This shaft carries the magnet rotor of a wheel motor, and drives a sun pinion at one end and a brake and encoder at the other. It runs at 2,550 rpm with 0.85 N m, 1.7 at peak, inside a closed housing.

Positions are along the axis from the housing's mounting face, plus toward the wheel:

- ball bearings 10 x 22 x 6 at +2 to +8 and -52 to -46; their inner rings must seat against the shaft, and a spring loads the rear one forward
- rotor, a ring of 14 mm bore and 33 mm outside, at -34 to -8, pushed on from the rear
- pinion bore at +12 to +25
- brake disc at -70 to -59.2
- encoder disc at -84.8 to -80.2

Pinion and both discs have bores of 10.04 mm with a flat 4.52 mm from the axis. The rear cover's floor is at -89. We build 300 a year.

Torque is no problem: 1.7 N m on a 10 mm shaft is 16 × 1,700/(π × 10³) = 8.7 MPa. What matters is that everything sits true and can be put on in order. I turn it from C45 from both ends.

The diameter steps down both ways from a 17 mm collar at -8 to -4. The rotor slides on from the rear against that collar, over a 13.96 seat, and is glued there with retaining compound; over 26 mm the glue carries only 0.2 MPa. Beside both bearings the shaft is 13, which makes their shoulders at +2 and -46, and at the rear it lets the rotor pass freely to its seat.

Both journals are 10.01, a light press for the bearings, and run on to the ends at -86 and +24. Two flats, 4.5 from the axis, are milled at +12 to +24 for the pinion and at -86 to -58 for brake and encoder. The rear end stays 3 mm off the cover.

The model, in FreeCAD:

```python
"""Rotor shaft."""

import FreeCAD as App
import Part
from FreeCAD import Vector

LEAD_IN, SLIP = 0.5, 0.04  # chamfer on bores and spigots; play of a pilot or running fit, off the shaft
PRESS = 0.02
STATOR_Z = (-34, -8)
ROTOR_BORE = 14
SHAFT_D = 10
ROTOR_BEARING, ROTOR_BEARING_Z = (10, 22, 6), (2, -52)  # 6900
SHAFT_Z, SHAFT_FLAT = (-86, 24), 4.5
REDUCER_Z = (12, 52)
SHIELD_END = -56


def block(x, y, z):
    return Part.makeBox(x[1] - x[0], y[1] - y[0], z[1] - z[0], Vector(x[0], y[0], z[0]))


def half_section(corners):
    """The section of a turned piece from (diameter, z) corners; a third number chamfers that corner."""
    points = []
    for before, here, after in zip(corners[-1:] + corners[:-1], corners, corners[1:] + corners[:1]):
        at = Vector(here[0] / 2, 0, here[1])
        if len(here) > 2:
            points += [at + (Vector(p[0] / 2, 0, p[1]) - at).normalize() * here[2] for p in (before, after)]
        else:
            points.append(at)
    return Part.Face(Part.makePolygon(points + points[:1]))


SHAFT_FLATS = [(SHAFT_Z[0], SHIELD_END - 2), (REDUCER_Z[0], SHAFT_Z[1])]  # for brake and encoder; for the sun gear


def make_rotor_shaft():
    rear, front, collar = ROTOR_BEARING_Z[1] + ROTOR_BEARING[2], ROTOR_BEARING_Z[0], STATOR_Z[1]
    journal = SHAFT_D + PRESS / 2
    section = half_section([(0, SHAFT_Z[0]), (journal, SHAFT_Z[0], LEAD_IN), (journal, rear), (13, rear), (13, STATOR_Z[0] - 1), (ROTOR_BORE - SLIP, STATOR_Z[0]),
                            (ROTOR_BORE - SLIP, collar), (17, collar), (17, collar + 4), (13, collar + 4), (13, front), (journal, front),
                            (journal, SHAFT_Z[1], LEAD_IN), (0, SHAFT_Z[1])])
    shaft = section.revolve(Vector(0, 0, 0), Vector(0, 0, 1), 360)
    for flat in SHAFT_FLATS:
        shaft = shaft.cut(block((-SHAFT_D, SHAFT_D), (SHAFT_FLAT, SHAFT_D), flat))
    return shaft


result = make_rotor_shaft()
Part.show(result)
```
